- Slides along a rail to set a weld probe's position, is clamped by hand, and carries the probe's column.
- Datum: clamp screw axis on the rail's top face; x outward across the rail, y along it toward the weld, z up.
- Rail: 30 mm wide, central slot 8.2 mm. Slot nut 16 mm long, its M6 thread starting 1 mm down. Knob: M6 stud, 14 mm long.
- Column: face toward the saddle at y = −23, with a tongue 9.92 mm wide and 2 mm high, centred at x = −23.5. It is set over 25 mm of height by an M5 screw at z = 2. At the lowest setting the tongue's straight sides run from z = −26.5 to 5.5.
- Pointer strip: two M3 screws at x = ±17.5, y = 23.
- Moving parts: a slide inward of x = −30 from y = −7 to −13; pins inward of x = −32; a fork where y is above −1, which swings out to x = −24.5 (its screw heads, above y = 25, to x = −22.5) and rises to z = 12.
- Load: 100 N along x at the probe, 80 mm below the rail's top at the column's lowest setting and up to 60 mm at its highest.
- Wet. 60 a year.

The saddle must stay square on the rail and hold the column plumb. I mill it from 6061-T6, since one piece can hold both guides true to each other.

A 7 mm plate lies on the rail, with a 12 mm skirt down each side. Two 8 mm tongues run in the slot. The nut lies between them with 0.1 mm at each end, so it travels along when the knob is slack. The 7 mm plate leaves the knob's stud 6 mm of thread in the nut.

For the column there is a channel 10 mm wide and 40 mm tall, from z = −22 to 18. It is 1.8 mm deep, so the 2 mm tongue seats on its floor before the column's face meets the rim. The tongue is held least at the highest setting, over 19.5 mm, up to z = 18. The snag then presses on the walls with up to 100 × (60 + 18)/19.5 = 400 N. At the lowest setting 27.5 mm is engaged, and it is 100 × (80 + 5.5)/27.5 = 310 N.

Only the channel reaches below z = −12; it stands beside the fork. The inner skirt has to make way for the fork, though. It reaches in to x = −28 to hold the height screw's thread. At that width all along, it would stand 3.5 mm too far in: with the column at its highest setting and the probe lifted more than 19 mm, the fork needs room out to x = −24.5 as it tilts outward. So from y = −4 to 17 the inner skirt is cut back to x = −21, flush with the plate, and the fork passes it with 3.5 mm to spare. Lips 4 mm thick run out to y = ±27, and one carries the pointer.

The model, in FreeCAD:

```python
"""Near saddle."""

import FreeCAD as App
import Part
from FreeCAD import Vector

Y = Vector(0, 1, 0)
Z = Vector(0, 0, 1)
SIDES = (-1, 1)  # near and far, or left and right
PITCH = {2.5: 0.45, 3: 0.5, 4: 0.7, 5: 0.8, 6: 1}
CLEAR = {2.5: 2.9, 3: 3.4, 4: 4.5, 5: 5.5, 6: 6.6}
PLAY = 0.1
RAIL = 30
RAIL_X, RAIL_BOTTOM = 127, 50
RAIL_TOP = RAIL_BOTTOM + RAIL
TONGUE, TONGUE_HIGH = 8, 2
NUT_LENGTH = 16
SADDLE_T = 7
SADDLE_W, SADDLE_BLOCK, SADDLE_LIP, LIP_T, SADDLE_SKIRT = 42, 17, 27, 4, 12
SADDLE_INBOARD, SADDLE_CHAMFER, COLUMN_EDGE = 28, 2, 18
SKIRT_STEP = 4  # from here toward the weld, the inner skirt is cut back for the fork
POINTER_W = 8
POINTER_SCREW_X = 17.5
HEIGHT_SCREW_X = 103.5
HEIGHT_SCREW_Z = 82
CHANNEL_W, CHANNEL_Z, CHANNEL_LIP, CHANNEL_BACK = 10, (58, 98), 2.5, 16
TENON_H = 2
COLUMN_OUT = 23
CHANNEL_FLOOR = COLUMN_OUT - TENON_H
CHANNEL_RIM = COLUMN_OUT - 2 * PLAY


def drilled(shape, at, into, d, depth):
    return shape.cut(Part.makeCylinder(d / 2, depth, Vector(*at), into))


def tapped(shape, at, into, m, depth):
    """A blind thread, drilled three pitches deeper."""
    shape = drilled(shape, at, into, m, depth)
    return drilled(shape, at, into, m - PITCH[m], depth + 3 * PITCH[m])


def block(xs, ys, zs):
    size = [abs(v[1] - v[0]) for v in (xs, ys, zs)]
    return Part.makeBox(*size, Vector(min(xs), min(ys), min(zs)))


def nut_keys(reach):
    """Two tongues that run in the rail's slot and take the slot nut along between them"""
    return [
        block((-TONGUE / 2, TONGUE / 2), (s * (NUT_LENGTH / 2 + PLAY), s * reach), (-TONGUE_HIGH, 0))
        for s in SIDES
    ]


def edge_at(shape, x, y, z):
    """The edge whose middle is at this point"""
    return min(shape.Edges, key=lambda e: e.CenterOfMass.distanceToPoint(Vector(x, y, z)))


side = -1

screw, post = HEIGHT_SCREW_X - RAIL_X, [z - RAIL_TOP for z in CHANNEL_Z]
saddle = block((-COLUMN_EDGE, SADDLE_W / 2), (0, side * SADDLE_LIP), (0, LIP_T))
saddle = saddle.multiFuse([
    block((-SADDLE_W / 2, SADDLE_W / 2), (0, -side * SADDLE_LIP), (0, LIP_T)),
    block((-SADDLE_W / 2, SADDLE_W / 2), (-SADDLE_BLOCK, SADDLE_BLOCK), (0, SADDLE_T)),
    block((RAIL / 2 + PLAY, SADDLE_W / 2), (-SADDLE_BLOCK, SADDLE_BLOCK), (-SADDLE_SKIRT, 0)),
    block((-SADDLE_W / 2, -RAIL / 2 - PLAY), (-side * SADDLE_BLOCK, side * SKIRT_STEP), (-SADDLE_SKIRT, SADDLE_T)),  # the fork tilts past the inner skirt here
    block((-SADDLE_INBOARD, -RAIL / 2 - PLAY), (side * SKIRT_STEP, side * CHANNEL_RIM), (-SADDLE_SKIRT, SADDLE_T)),  # and here it holds the height screw
]).removeSplitter()
corner = edge_at(saddle, -RAIL / 2 - PLAY, side * SADDLE_BLOCK, (LIP_T + SADDLE_T) / 2)
saddle = saddle.makeFillet(5.5, [corner])
saddle = saddle.fuse(block((screw - CHANNEL_W / 2 - CHANNEL_LIP, -RAIL / 2 - PLAY), (side * CHANNEL_BACK, side * CHANNEL_RIM), post))
saddle = saddle.cut(block((screw - CHANNEL_W / 2, screw + CHANNEL_W / 2), (side * CHANNEL_FLOOR, side * CHANNEL_RIM), post))
saddle = saddle.removeSplitter()
saddle = saddle.makeChamfer(SADDLE_CHAMFER, [edge_at(saddle, SADDLE_W / 2, 0, SADDLE_T)])
saddle = saddle.multiFuse(nut_keys(SADDLE_BLOCK)).removeSplitter()
saddle = drilled(saddle, (0, 0, SADDLE_T), -Z, CLEAR[6], SADDLE_T)
saddle = tapped(saddle, (screw, side * CHANNEL_FLOOR, HEIGHT_SCREW_Z - RAIL_TOP), Y * -side, 5, 11)
for s in SIDES:
    saddle = drilled(saddle, (s * POINTER_SCREW_X, -side * (SADDLE_LIP - POINTER_W / 2), LIP_T), -Z, 3, LIP_T)

result = saddle.removeSplitter()
Part.show(result)
```
